A 32 mm cable bundle rises along the turning axis of a robot's turret, out of a steel sleeve that stands still while the turret turns 180° each way. This part is fixed to the turret and keeps the bundle centred, clear of the sleeve's edge. Take the axis as x = y = 0 and the seat as z = 0: the sleeve ends at z = −5 with a 58 mm bore, and the seat has M5 threads at x = ±47, y = −41. The seat's pocket spans x = ±62 and y = −47 to −12; behind it, from y = −50, stands a motor, and ahead of it the part hangs over a round well of 75 mm. A bought rubber grommet with a 46 mm bore lines the opening; it fits a 54 mm hole in 3 mm sheet, and its lips are 60 mm across and reach 3 mm below the sheet. Allow 50 N of cable drag along the axis, in a dry, enclosed space. 400 are needed a year.

The seat and the grommet both suit a flat piece, so I laser cut it from 3.04 mm DC01 sheet, tumble off the burrs and zinc plate it. No bend is needed: the grommet's lower lip still clears the sleeve by 2 mm, and its 46 mm bore holds the bundle inside the sleeve's 58 mm.

The 54 mm eye lies on the axis. The head round it is 68 mm wide, which leaves 7 mm of metal each side, 4 mm of it outside the grommet's lip. Its rounded end stays about 3 mm inside the well, and its straight sides at least 1.4 mm. Toward the screws the plate widens to a 110 mm foot with two 5.5 mm holes. The foot ends flush with the seat, 3 mm short of the motor.

The weakest section crosses the eye 6 mm from its centre, toward the screws, with two strips 7.7 mm wide. If the 50 N drags on the far rim, 33 mm away, the stress is 50 × 33 / (2 × 7.7 × 3.04² / 6) = 70 MPa, which mild steel carries easily.

CAD program (CadQuery, mm):

```python
"""Cable bridge. The seat, z = 0 in the brief, lies at z = 344 here; x and y are the same."""

import cadquery as cq

THICK_SHEET = 3.04
CLEAR = {3: 3.4, 4: 4.5, 5: 5.5, 6: 6.6, 8: 9, 10: 11, 12: 13.5, 16: 17.5, 20: 24}

BRIDGE_LEVEL, BRIDGE_SCREWS = 344, [(-47, -41), (47, -41)]
BRIDGE_EYE = 54

corners = [(55, -47), (55, -33), (34, -24), (34, 34), (-34, 34), (-34, -24), (-55, -33), (-55, -47)]
waist = cq.selectors.BoxSelector((-35, -25, BRIDGE_LEVEL - 1), (35, -23, BRIDGE_LEVEL + THICK_SHEET + 1))

piece = (
    cq.Workplane("XY", origin=(0, 0, BRIDGE_LEVEL))
    .polyline(corners)
    .close()
    .extrude(THICK_SHEET)
)
piece = piece.edges("|Z").edges(waist).fillet(8)
piece = piece.edges("|Z and (<X or >X)").fillet(4)
piece = piece.edges("|Z and >Y").fillet(33)

piece = (
    piece.faces(">Z").workplane(origin=(0, 0, 0))
    .pushPoints(BRIDGE_SCREWS)
    .hole(CLEAR[5])
    .faces(">Z").workplane(origin=(0, 0, 0))
    .hole(BRIDGE_EYE)
)

result = piece
```
